When a work table of a screwdriving robot overruns its front end, two rubber buffers catch it. This part holds them. Datum: axis centre line, outer face of the front end plate, top of the deck.

- Load: 14 kg at 0.6 m/s; the buffers may shorten by 4 mm.
- It stands on a bed floor at z = 2.5, in a channel 48 wide. Below that floor, two M4 threads wait for it at x = ±19.5, y = 10.
- End plate's inner face at y = 3; a pulley bearing's support starts at y = 23.5; the cover's underside is at z = 29.
- Buffers: 10 diameter, 10 long, M3 stud 5 long. The saddle stops at y = 35 in normal travel, and 2 mm must remain before contact.
- The saddle offers a face from x = 14.5 to 26 each side, z = 18.5 to 28.
- 600 a year.

The table brings ½ x 14 x 0.6² = 2.5 J. If the buffers take it in 4 mm with a rising force, the peak is 2 x 2.52 / 0.004, about 1,260 N.

A piece of 6061 flat bar, 47 x 20 x 25, fills the channel with 0.5 to spare each side. Sawing gives the outline, and one milled step leaves a foot and an upright wall. The wall's rear face lies at y = 23: with a 10 mm buffer that leaves the 2 mm gap, and it still clears the bearing support by 0.5.

The wall is 8 thick, enough for the 5 mm studs in through threads. The buffers sit 6 above the step, so the bending stress is 1,260 x 6 / (47 x 8² / 6) = 15 MPa.

The foot is 14 high. Tipping about its front edge loads each screw with 1,260 x 20 / 7 / 2 = 1,800 N, which an M4 carries.

CAD program (OpenSCAD, mm):

```openscad
// Y stop. It carries the front buffers, and is held by the bed's two front screws.

$fn = 96;

CLEAR_M4 = 4.5;
TAPPED_M3 = 3;
MEMBER_Y = [10, 245, 450];
BUFFER_L = 10;
OVERTRAVEL = 2;
BUFFER_REACH = BUFFER_L + OVERTRAVEL;
Y_END_T = 3;
Y_FLOOR = 2.5;
Y_BED_SCREW_X = 19.5;
Y_FRONT_TRAVEL = 15;
Y_STOP_X = 23.5;
Y_STOP_H = 25;
Y_STOP_SEAT = 14;
Y_BUFFER_X = 19;
Y_BUFFER_Z = 22.5;
SADDLE_Y = 95;
SADDLE_L = 90;

Y_STOP_Y = [Y_END_T, SADDLE_Y - SADDLE_L / 2 - Y_FRONT_TRAVEL - BUFFER_REACH];
wall = MEMBER_Y[0] + 5;
eps = 0.01;

module y_stop_bar() {
    translate([-Y_STOP_X, Y_STOP_Y[0], Y_FLOOR])
        cube([2 * Y_STOP_X, Y_STOP_Y[1] - Y_STOP_Y[0], Y_STOP_H]);
}

difference() {
    y_stop_bar();

    // seat for the bed screws, in front of the wall
    translate([-Y_STOP_X - eps, Y_STOP_Y[0] - eps, Y_FLOOR + Y_STOP_SEAT])
        cube([2 * (Y_STOP_X + eps), wall - Y_STOP_Y[0] + eps, Y_STOP_H - Y_STOP_SEAT + eps]);

    // bed screws
    for (x = [-Y_BED_SCREW_X, Y_BED_SCREW_X])
        translate([x, MEMBER_Y[0], Y_FLOOR - eps])
            cylinder(d = CLEAR_M4, h = Y_STOP_SEAT + 2 * eps);

    // buffers
    for (x = [-Y_BUFFER_X, Y_BUFFER_X])
        translate([x, wall - eps, Y_BUFFER_Z])
            rotate([-90, 0, 0])
                cylinder(d = TAPPED_M3, h = Y_STOP_Y[1] - wall + 2 * eps);
}
```
